We need the upper body of a waitress-shaped robot, 200 a year, seamless and painted. It carries only itself and its controls. Datum: the mast's axis at the waist; sizes in mm.

- Waist: it stands on the skirt's flat top, 192 across, round a 40 square mast with cables. Three M6 screws on a 110 circle go down into the skeleton, and two 8 mm pins, 62 either side, come up from it.
- Shoulders: the arms hang on the mast, not on you. Their joint faces are 152 either side. A 62 mm disc on each reaches 6 inward, centred 333 up and 4 behind.
- Neck: a 90 mm collar, fixed to the head, whose underside is 431 up; the head's height can be set by 5 either way. Its 76 mm spigot reaches 12 further down.
- Back: a touch screen, body 172 × 104 and 28 deep, held through its 198 × 120 rim by four M3 screws, 186 × 76 apart; a 22 mm stop button and two 19 mm buttons.

Screws at the waist are reached from inside.

A closed, rounded body without seams at 200 a year suits rotational moulding. PA6 with a 4 mm wall is stiff enough, since the arms hang on the mast. The openings are routed and drilled afterwards.

Such a shell scatters by about 0.6 % and swells by 0.7 %, while mast and arms stay put. At the shoulders, 333 mm up, that is 4.3 mm. The holes there are 72 mm, which leaves 5 mm round the discs. The shoulder faces stand at 150 mm, 2 mm short of the arms. The neck ends 4 mm under the collar: swelling takes 3, and the head's setting takes the scatter.

At the waist two slots take the pins, 8.5 mm wide and 9 mm long, along the line through the two pins. Swelling moves each outward by 0.43 mm (0.7 % of 62). Round 8.5 mm holes, with 0.25 mm of play all round, would jam on the pins by 0.18 mm; the slots have 0.5 mm lengthwise, and keep 0.07 mm. A dry torso can thus sit 0.5 mm to one side, but the collar's spigot has only 0.25 mm round it, so the torso is set to the middle of its play before the waist screws are tightened. The skirt's top sits on the same pins and swells alike: its designer is asked for the same slots. The 84 mm opening passes mast and cables. The back is cut flat, leaning 4 degrees, so that screen and buttons seat on a plane. The screen's window is 173 × 105 mm and also lets a hand reach inside.

The model, in build123d:

```python
"""Torso, drawn where it stands in the robot: z = 0 is the floor, and the brief's datum at the waist is z = 877. Its front is -y, its left +x."""

import functools
import math
from build123d import *

WALL = 4
CORNER_FILL = 2.2
WAIST_R = 96
WAIST_Z = 877
BELT_Z = 917
TORSO_ROWS = [
    (897, 91, -91, -79, -45, 91, 79, 45),  # inside the belt
    (917, 94, -93, -81, -47, 93, 81, 47),
    (955, 103, -93, -83, -50, 89, 80, 49),
    (1000, 115, -97, -89, -53, 89, 83, 53),
    (1050, 128, -106, -102, -58, 95, 92, 60),
    (1090, 137, -118, -118, -64, 99, 97, 66),
    (1125, 143, -123, -125, -66, 100, 98, 66),
    (1160, 149, -113, -112, -59, 99, 97, 62),
    (1185, 164, -100, -93, -48, 97, 93, 52),
    (1210, 176, -87, -76, -42, 93, 88, 45),
    (1233, 181, -75, -61, -36, 85, 77, 39),
    (1253, 172, -66, -48, -25, 73, 57, 28),
    (1266, 134, -60, -44, -22, 65, 50, 25),
    (1277, 94, -56, -45, -24, 58, 47, 26),
    (1289, 63, -51, -44, -25, 52, 45, 26),
    (1304, 46, -46, -40, -23, 46, 40, 23),
    (1320, 44, -44, -38, -22, 44, 38, 22),
]
SHOULDER_X = 152
NECK_Z = 1304
SHOULDER_GAP = 2
TORSO_X = SHOULDER_X - SHOULDER_GAP
SCREEN_Y, SCREEN_Z, SCREEN_LEAN = 82, 1165, 4  # flat in the back
SCREEN_W = 172
SCREEN_H = 104
WINDOW_PLAY, WINDOW_R = 0.5, 5
BUTTON_X, BUTTON_DROP, STOP_HOLE, POWER_HOLE = 38, 94, 22.5, 19.5  # 22 and 19 mm panel standards
COLLAR_SPIGOT = 76
COLLAR_PLAY = 0.5
CLEAR = {3: 3.4, 4: 4.5, 5: 5.5, 6: 6.6, 8: 9}  # clearance holes, ISO 273
RIVET_NUT = {3: (5, 11), 5: (7, 12)}  # hole, length
WHEEL_D = 150
AXLE_Z = WHEEL_D / 2
COLUMN = 40
COLUMN_WALL = 4
BAR = 25
BAR_WALL = 2
BAR_Z = 1210
BAR_Y = COLUMN / 2 - COLUMN_WALL - BAR / 2  # the bar that carries the arms runs through the mast (COLUMN), against its rear wall
SPIGOT = 20
SPIGOT_Y = BAR_Y + BAR / 2 - BAR_WALL - SPIGOT / 2
SHOULDER_HOLE = 72
WAIST_HOLE = 84
WAIST_PCD = 110
WAIST_PIN = 8
WAIST_PIN_X = 62
WAIST_SLOT_L, WAIST_SLOT_W = 9, 8.5  # 0.5 of play lengthwise on each pin, where swelling takes 0.43
SIDES = (1, -1)  # left, right
CORNERS = [(1, -1), (-1, -1), (1, 1), (-1, 1)]  # of the screen, as signs of x and y on its plane
UPSIDE_DOWN = Rot(180, 0, 0)
BACK = Plane(Pos(0, SCREEN_Y, SCREEN_Z) * Rot(0, 0, 180) * Rot(90 - SCREEN_LEAN, 0, 0))  # z looks out of the screen


def circle_points(diameter, count, start=0):
    return [(diameter / 2 * math.cos(a), diameter / 2 * math.sin(a)) for a in (math.radians(start + 360 * k / count) for k in range(count))]


def outward(side, x, y=0, z=AXLE_Z):
    """A place on that side whose z looks outward and whose x looks up."""
    return Plane((side * x, y, z), x_dir=(0, 0, 1), z_dir=(side, 0, 0)).location


def mirrored(x, y):
    return [(side * x, y) for side in SIDES]


WAIST_SCREWS, WAIST_PINS = circle_points(WAIST_PCD, 3, 90), mirrored(WAIST_PIN_X, 0)
SCREEN_SCREWS = [(i * (SCREEN_W / 2 + 7), j * (SCREEN_H / 2 - 14)) for i, j in CORNERS]
STOP_BUTTON, POWER_BUTTON, RELEASE_BUTTON = (BACK.location * Pos(x, -BUTTON_DROP) for x in (BUTTON_X, 0, -BUTTON_X))


def eased(rows, ring, spacing):
    """Rings at even steps, on curves that pass through the rows and never overshoot them: a loft through uneven sections bulges."""
    given = [ring(*row) for row in rows]
    steps = [sum((p - q).length for p, q in zip(a, b)) / len(a) for a, b in zip(given, given[1:])]
    rates = [[(v - u) / h for u, v in zip(a, b)] for a, b, h in zip(rows, rows[1:], steps)]
    slopes = [rates[0], *([2 * p * q / (p + q) if p * q > 0 else 0 for p, q in zip(a, b)] for a, b in zip(rates, rates[1:])), rates[-1]]
    rings, count = [], round(sum(steps) / spacing)
    for i in range(count + 1):
        run, k = i * sum(steps) / count, 0
        while k < len(steps) - 1 and run > steps[k]:
            run, k = run - steps[k], k + 1
        t, h = run / steps[k], steps[k]
        rings.append(ring(*((1 + 2 * t) * (1 - t) ** 2 * a + t * (1 - t) ** 2 * h * p + t * t * (3 - 2 * t) * b + t * t * (t - 1) * h * q for a, b, p, q in zip(rows[k], rows[k + 1], slopes[k], slopes[k + 1]))))
    return rings


def closed_spline(points):
    return Edge.make_spline(points, periodic=True, parameters=list(range(len(points) + 1)))


def torso_ring(z, half, *depths):
    """Points round a level section of the torso, from the middle of the back."""
    front, back = depths[:3], depths[3:]
    stations = [half * math.sin(math.radians(a)) for a in (0, 30, 60)]
    left = [*zip(stations, back), (half, (front[2] + back[2]) / 2), *zip(stations[::-1], front[::-1])]
    curve = closed_spline([Vector(x, y, z) for x, y in left + [(-x, y) for x, y in left[-2:0:-1]]]).geom_adaptor()
    return [Vector(curve.Value(k / 3)) for k in range(36)]


def skin(rings, wall=0):
    """The smooth solid through rings of points; with wall, the room that lies so far inside it."""
    moved = []
    for k, ring in enumerate(rings):
        middle = sum(ring, Vector()) / len(ring)
        near = [(rings[j], way) for j, way in ((k - 1, -1), (k + 1, 1)) if 0 <= j < len(rings)]
        normals = [(ring[(i + 1) % len(ring)] - ring[i - 1]).cross(sum(((r[i] - p).normalized() * way for r, way in near), Vector())).normalized() for i, p in enumerate(ring)]
        outward = math.copysign(1, sum(n.dot(p - middle) for n, p in zip(normals, ring)))
        points = [p - n * wall * outward for p, n in zip(ring, normals)]
        if len(near) == 1:  # the two ends stay flat
            end = Plane(sum(points, Vector()) / len(points), z_dir=(ring[0] - middle).cross(ring[len(ring) // 4] - middle))
            points = [p.project_to_plane(end) for p in points]
        moved.append([*points, points[0]])
    flank = Face.make_surface_from_array_of_points(moved, tol=0.1, min_deg=3, max_deg=3)
    return Solid(Shell([flank, *(Face(Wire([edge])) for edge in flank.edges() if (edge @ 0 - edge @ 1).length < 1e-4)])).fix()


def turned(section, wall, axis, cut):
    """The solid that a section sweeps round an axis, after it has shrunk by wall and been cut there."""
    with BuildSketch() as half:
        add(section)
        if wall:
            offset(amount=-wall)
        split(bisect_by=cut)
    return Solid.revolve(half.face(), 360, axis)


UPRIGHT = Plane.YZ.location  # stands a body that was turned about y on end


@functools.cache
def torso_body(wall=0):
    """The bust, on a belt that stands a little proud of it."""
    with BuildSketch() as section:
        Polygon((-WAIST_R, WAIST_Z), (WAIST_R, WAIST_Z), (WAIST_R, BELT_Z), (WAIST_R - 16, BELT_Z + 10), (-WAIST_R, BELT_Z + 10), align=None)
    belt = UPRIGHT * turned(section.sketch, wall, Axis.Y, Plane.YZ)
    with BuildPart() as body:
        add(skin(eased(TORSO_ROWS, torso_ring, 10), wall))
        add(belt)
        for face in (Plane.XY.offset(NECK_Z), Plane.YZ.offset(TORSO_X), Plane.ZY.offset(TORSO_X), BACK):
            split(bisect_by=face.offset(-wall), keep=Keep.BOTTOM)
        if wall > 0:
            fillet([edge for face in body.faces().filter_by(Plane.XY) + body.faces().filter_by(Plane.YZ) for edge in face.edges()], CORNER_FILL)
    return body.solid()


def prism(plane, width, height, radius, start, end):
    """A rounded rectangle on a plane, drawn from start to end along its z."""
    with BuildSketch(plane.offset(start)) as outline:
        RectangleRounded(width, height, radius)
    return Solid.extrude(outline.sketch.face(), plane.z_dir * (end - start))


def bore(places, diameter, depth, above=1):
    """Holes into the piece that is being built, down the z of each place."""
    with Locations(*[place * Pos(0, 0, (above - depth) / 2) for place in places]):
        Cylinder(diameter / 2, depth + above, mode=Mode.SUBTRACT)


def level(points, z, turn=Rot(0, 0, 0)):
    return [Pos(x, y, z) * turn for x, y in points]


WAIST_HOLES = [([(0, 0)], WAIST_HOLE), (WAIST_SCREWS, CLEAR[8])]  # alike in skirt and torso
TORSO_HOLES = [
    *((level(points, WAIST_Z, UPSIDE_DOWN), diameter) for points, diameter in WAIST_HOLES),
    (level([(0, 0)], NECK_Z), COLLAR_SPIGOT + COLLAR_PLAY),
    ([outward(side, TORSO_X, SPIGOT_Y, BAR_Z) for side in SIDES], SHOULDER_HOLE),
    ([BACK.location * Pos(x, y) for x, y in SCREEN_SCREWS], RIVET_NUT[3][0]),
    ([STOP_BUTTON], STOP_HOLE),
    ([POWER_BUTTON, RELEASE_BUTTON], POWER_HOLE),
]

window = prism(BACK, SCREEN_W + 2 * WINDOW_PLAY, SCREEN_H + 2 * WINDOW_PLAY, WINDOW_R, -WALL - 1, 1)
pin_slots = [prism(Plane((x, y, WAIST_Z)), WAIST_SLOT_L, WAIST_SLOT_W, WAIST_PIN / 2, -1, WALL + 1) for x, y in WAIST_PINS]  # the pins place and clock skirt and torso; an 8 mm cutter routes the slots
outside, room = torso_body(), torso_body(WALL)
with BuildPart() as torso:
    add(outside)
    add(room, mode=Mode.SUBTRACT)
    add(window, mode=Mode.SUBTRACT)
    add(pin_slots, mode=Mode.SUBTRACT)
    for places, diameter in TORSO_HOLES:
        bore(places, diameter, WALL + 1)

result = torso.part
```
